The floor and side walls of an outdoor four-wheeled robot of 105 kg; 60 a year. Datum: on the ground midway between the wheels, x rearward, z up, in mm.

- Underside at z 120, top edge at 429, outer side faces at y ±205.
- Separate end walls are welded on: flats at x -400 and 454, with 45° wings that reach the sides at x -305 and 359.
- Wheel bearing housings: 56 spigots at x ±232.5, z 200, each with six M6 on a 76 circle, the first level with the centre.
- An 8 mm plate inside each wall locates the spigots. Its M6 screws at y -205: z 139, x ±198.5 and ±266.5; z 370, x 232.5 and -216. The other side is turned by 180°.
- Panel fittings: M24 at (0, -205, 360) and (0, 205, 390); 22 mm at (-70, 205, 390).
- Floor: M5 studs at (±103, ±14), (±211, ±108), (-380, ±60), (429, ±60); 12 mm drains at (±160, 0).
- Each wheel can push 410 N sideways at the ground.

Water and stones come from below, so the floor and both sides are one sheet with two bends and no seam between them. I use 3 mm 5052-H32, laser-cut and bent, because it folds to an inside radius of 4 mm and welds well to the end walls.

The side walls are plain rectangles that stop where the wings begin. The floor runs on as an octagon under the end walls. Out there it is only 198 mm to each side, the line where the bends start, so nothing sticks out past them.

A side push of 410 N at 200 mm below the axle twists each housing with 82 Nm. The inner plate takes that, and the sheet is clamped between plate and housing. The spigot holes are therefore 57 mm, half a millimetre clear all round, so that the plate alone sets the axle's place. The M6 holes are 6.6 mm for the same reason. The 5 mm stud holes are reamed, as clinch studs need a close hole.

The part in build123d (millimetres):

```python
"""Tub."""

from functools import cache
from math import cos, radians, sin, tan
from build123d import *

TYRE_D = 400
WHEELBASE = 465
AXLE_Z = TYRE_D / 2
MID = 27
TUB_T, TUB_R = 3, 4
TUB_SIDE, TUB_END, TUB_CUT = 205, 427, 95
TUB_BOTTOM, TUB_TOP = 120, 429
FLOOR_Z = TUB_BOTTOM + TUB_T
SOCKET_Z = 360
SWITCH_Z, KEY_X, DRAIN_X = 390, 70, 160
TIE_LOW, TIE_HIGH = -61, 170
TIES = [(s * WHEELBASE / 2 + x, TIE_LOW) for s in (-1, 1) for x in (-34, 34)] + [(WHEELBASE / 2, TIE_HIGH), (-216, TIE_HIGH)]
SPIGOT_D = 56
HOUSING_BOLT_R = 38
MOUNTS = ([(x, s * y) for x, y in ((-380, 60), (-211, 108)) for s in (-1, 1)], [(x, s * y) for x, y in ((211, 108), (429, 60)) for s in (-1, 1)])
CLEAR = {3: 3.4, 4: 4.5, 5: 5.5, 6: 6.6, 8: 9, 10: 11}
BELOW = (Align.CENTER, Align.CENTER, Align.MAX)
CUT = Mode.SUBTRACT
X, Y, Z = Vector(1, 0, 0), Vector(0, 1, 0), Vector(0, 0, 1)
FLIP = Rot(180, 0, 0)


def at(origin, z=Z, x=None):
    """A place with its z axis along z."""
    return Plane(origin=origin, z_dir=z, x_dir=x or (X if abs(Vector(z).normalized().X) < 0.01 else Z.cross(Vector(z)))).location


def up(z):
    return Pos(0, 0, z)


def ring(r, count, start=0, z=0):
    return [Rot(0, 0, start + k * 360 / count) * Pos(r, 0, z) for k in range(count)]


def grid(xs, ys, z=0):
    return [Pos(x, y, z) for x in xs for y in ys]


def on(frames, places):
    """Each of the places in each of the frames."""
    return [f * p for f in (frames if isinstance(frames, list) else [frames]) for p in (places if isinstance(places, list) else [places])]


def drilled(places, d, depth):
    with Locations(places):
        Cylinder(d / 2, depth, align=BELOW, mode=CUT)


def prism(corners, high, plane=Plane.XY, radius=0, mode=Mode.ADD):
    with BuildSketch(plane) as sketch:
        Polygon(*corners, align=None)
        if radius:
            fillet(sketch.vertices(), radius)
    extrude(sketch.sketch, high, dir=plane.z_dir, mode=mode)


def inset(corners, by):
    """An anticlockwise outline with each edge moved in by its own amount."""
    by, out = by if isinstance(by, list) else [by] * len(corners), []
    for k, here in enumerate(corners):
        n0, n1 = (Z.cross(Vector(b) - Vector(a)).normalized() for a, b in ((corners[k - 1], here), (here, corners[(k + 1) % len(corners)])))
        det = n0.cross(n1).Z
        out.append((here[0] + (by[k - 1] * n1.Y - by[k] * n0.Y) / det, here[1] + (by[k] * n0.X - by[k - 1] * n1.X) / det))
    return out


def flange(angle, length, short=(0, 0), splay=(0, 0), wider=(0, 0)):
    """A flange that folds up by angle (down, if negative); length counts from the mould line, the pairs are for its two ends."""
    return angle, length, short, splay, wider


def folded(outline, flanges, t, r, place=Location()):
    """A sheet from z = 0 to t inside its mould lines, with flanges on the numbered edges."""
    setbacks = [(r + t) * tan(radians(abs(flanges[k][0])) / 2) if k in flanges else 0 for k in range(len(outline))]
    web = [Vector(p) for p in inset(outline, setbacks)]
    solids = [Solid.extrude(Face(Wire.make_polygon(web)), Z * t)]
    for k, (angle, length, short, splay, wider) in flanges.items():
        along = (web[(k + 1) % len(web)] - web[k]).normalized()
        a, b, out, rise = web[k] + along * short[0], web[(k + 1) % len(web)] - along * short[1], along.cross(Z), Z * (1 if angle > 0 else -1)
        centre, turn = Z * (t / 2) + rise * (r + t / 2), radians(abs(angle))
        spot = lambda radius, f: centre + (out * sin(f * turn) - rise * cos(f * turn)) * radius
        arcs = [Edge.make_three_point_arc(*(a + spot(radius, f) for f in (0, 0.5, 1))) for radius in (r, r + t)]
        solids.append(Solid.extrude(Face(Wire([*arcs, *(Edge.make_line(a + spot(r, f), a + spot(r + t, f)) for f in (0, 1))])), b - a))
        flat, way = length - setbacks[k], out * cos(turn) + rise * sin(turn)
        p, q = a + spot(r + t, 1) - along * wider[0], b + spot(r + t, 1) + along * wider[1]
        solids.append(Solid.extrude(Face(Wire.make_polygon([p, q, q + (way + along * splay[1]) * flat, p + (way - along * splay[0]) * flat])), spot(r, 1) - spot(r + t, 1)))
    add([place * s for s in solids])


def oblong(x0, x1, y0, y1):
    return [(x0, y0), (x1, y0), (x1, y1), (x0, y1)]


def octagon(x, y, cut):
    return [(cut - x, -y), (x - cut, -y), (x, cut - y), (x, y - cut), (x - cut, y), (cut - x, y), (-x, y - cut), (-x, cut - y)]


SIDES = [Rot(0, 0, a) * at((0, -TUB_SIDE, AXLE_Z), -Y) for a in (0, 180)]
AXLE_SEATS = grid((-WHEELBASE / 2, WHEELBASE / 2), [0])
HOUSING_HOLES = ring(HOUSING_BOLT_R, 6)
SOCKET = SIDES[0] * Pos(0, SOCKET_Z - AXLE_Z)
MAIN_SWITCH, KEY_SWITCH = on(SIDES[1], grid((0, KEY_X), [SWITCH_Z - AXLE_Z]))
DRAINS = on(grid((-DRAIN_X, DRAIN_X), [0], TUB_BOTTOM), FLIP)
TIE_SCREWS = [Pos(*p) for p in TIES]
STRAP = Rot(0, 0, 90)
STRAP_HOLES, MOUNT_SPOTS = grid((-14, 14), (-103, 103)), [Pos(*p) for spots in MOUNTS for p in spots]


@cache
def make_tub():
    side, bend, corner = TUB_END - TUB_CUT, TUB_SIDE - TUB_T - TUB_R, TUB_SIDE - TUB_CUT
    with BuildPart() as tub:
        wall = flange(90, TUB_TOP - TUB_BOTTOM)
        folded(oblong(MID - side, MID + side, -TUB_SIDE, TUB_SIDE), {0: wall, 2: wall}, TUB_T, TUB_R, up(TUB_BOTTOM))
        prism(octagon(TUB_END, bend, bend - corner), TUB_T, Plane(origin=(MID, 0, TUB_BOTTOM)))
        drilled(on(SIDES, AXLE_SEATS), SPIGOT_D + 1, TUB_T)
        drilled(on(on(SIDES, AXLE_SEATS), HOUSING_HOLES), CLEAR[6], TUB_T)
        drilled([SOCKET, MAIN_SWITCH], 24.5, TUB_T)
        drilled([KEY_SWITCH], 22.3, TUB_T)  # IEC 60947-5-1 panel hole
        drilled(on(SIDES, TIE_SCREWS), CLEAR[6], TUB_T)
        drilled(DRAINS, 12, TUB_T)
        drilled(on(up(FLOOR_Z), on(STRAP, STRAP_HOLES) + MOUNT_SPOTS), 5, TUB_T)  # for clinch studs
    return tub.part


result = make_tub()
```
